This plate closes the mains compartment under a display case, carries the feet and comes off for service.

It sits flush inside a hexagonal band that measures 234 mm across flats, with 4 mm corner radii; the band is bent, so expect its shape to vary by a few tenths. Seen from above with the front towards -y, M4 threaded pillars stand at x = -40, y = -109 and at five more places, each turned 60 degrees about the centre. Their ends are 3 mm inside the band's lower edge.

Six rubber feet, 19 mm across, go 119 mm from the centre towards the corners. Their M4 screws and nuts are nylon, because they reach from outside into the mains compartment; one corner lies on the x axis.

The loaded case weighs 51 N. On a slope, with all goods on one side, one foot may take 40 N. No opening may lead to live parts. Dry counters, 1,000 cases a year with one cover each.

A flush fit with the pillar ends 3 mm in calls for 3 mm sheet. It is black acrylic, laser cut in one pass, and all its holes are plain.

The hexagon is 233 mm across flats, 0.5 mm clear of the band on every side. The pillar holes are 5 mm for M4 screws, which gives the same 0.5 mm. So the cover still goes on when the band's bends are slightly out. Each of these holes keeps 5 mm of sheet to the edge.

The foot holes are 4.5 mm; the feet need no such play. Each foot is only about 20 mm from a pillar, so its 40 N bends a short piece of sheet near the rim, and the middle of the plate carries nothing.

There are no vents or other openings. Every hole is filled by a screw, which keeps fingers and dropped metal away from the wiring.

The model, in OpenSCAD:

```openscad
// Bottom cover.

$fn = 96;

T = 3;                      // walls, covers, door, shelves
BEND_R = 4;                 // inside radius of the line bends; the flats between them are never heated
M4_CLEAR = 4.5;
BAND_A = 120;
INNER_A = BAND_A - T;
COVER_PLAY = 0.5;           // room for the tolerance of the bends
COVER_HOLE = 5;
SCREW_IN = 8;               // cover screws: from the wall
SCREW_ALONG = 40;           // cover screws: from the middle of the face
FOOT_R = 119;
SCREW_R = norm([SCREW_ALONG, INNER_A - SCREW_IN]);
SCREW_ANGLE = atan2(SCREW_IN - INNER_A, -SCREW_ALONG);
eps = 0.01;

module hexagon(apothem, thickness, corner = BEND_R) {
    linear_extrude(thickness)
        offset(r = corner)
            offset(delta = -corner)
                circle(r = apothem / cos(30), $fn = 6);
}

module polar_holes(radius, start, d) {
    for (i = [0 : 5])
        rotate(start + i * 60)
            translate([radius, 0, -eps])
                cylinder(d = d, h = T + 2 * eps);
}

module make_lid() {
    difference() {
        hexagon(INNER_A - COVER_PLAY, T);
        polar_holes(SCREW_R, SCREW_ANGLE, COVER_HOLE);
    }
}

difference() {
    make_lid();
    polar_holes(FOOT_R, 0, M4_CLEAR);
}
```
